- Covers the side of a lift where the sensors and their plugs sit; they must stay visible, and the cover comes off to reach them.
- Datum: outer face of the motor plate (x 0), screw axis (z 0), and the frame's flat side.
- Motor plate: x 0 to 19, M4 threads at x 9.5, z 20 and 72.
- Base plate's edge: z −32 to −22, M4 threads at x 80 and 200, z −27.
- At the far end a wider flange stands across, its face at x 258. It has an upright groove 3 deep and 4 wide, from 0.5 inside the frame's side to 3.5 outside, and from z −33 to 89.
- Clean-room air; only hand loads.
- 200 pieces a year.

The flange stands out past the frame's side, so there is no flush edge to screw to at that end. The groove holds the guard there instead.

Clear 3 mm polycarbonate, cut from sheet, leaves 0.5 mm on each side in the 4 mm groove. At 260.5 mm long, the guard enters the groove by 2.5 mm and stops 0.5 short of its floor, so it never pushes against the flange. With four screws out, it slides towards the motor and lifts away.

Its height runs from z −32, level with the base's underside, to 88. The M4 screws pass 4.5 mm holes, two in the motor plate's side and two along the base. Corners have a 1 mm radius.

The model, in CadQuery:

```python
"""Side guard."""

import cadquery as cq

CLEARANCE = {3: 3.4, 4: 4.5, 5: 5.5, 6: 6.6, 8: 9}
PLATE_T = 19
FLANGE_X = 258
BASE_TOP = -22
BASE_BOTTOM = -32
BASE_MID = (BASE_TOP + BASE_BOTTOM) / 2
GUARD_T = 3
GUARD_R = 1
SIDE_GUARD_TOP, SIDE_GUARD_PLAY = 88, 0.5  # upper edge; gap to the groove's floor
SIDE_SCREW_X = (80, 200)
SIDE_SCREW_Z = (20, 72)
GROOVE_DEPTH = 3

SIDE_GUARD_SCREWS = [*((PLATE_T / 2, z) for z in SIDE_SCREW_Z), *((x, BASE_MID) for x in SIDE_SCREW_X)]

guard = (
    cq.Workplane("XZ")
    .moveTo(0, BASE_BOTTOM)
    .rect(FLANGE_X + GROOVE_DEPTH - SIDE_GUARD_PLAY, SIDE_GUARD_TOP - BASE_BOTTOM, centered=False)
    .extrude(-GUARD_T)
    .edges("|Y")
    .fillet(GUARD_R)
    .pushPoints(SIDE_GUARD_SCREWS)
    .hole(CLEARANCE[4])
)

result = guard
```
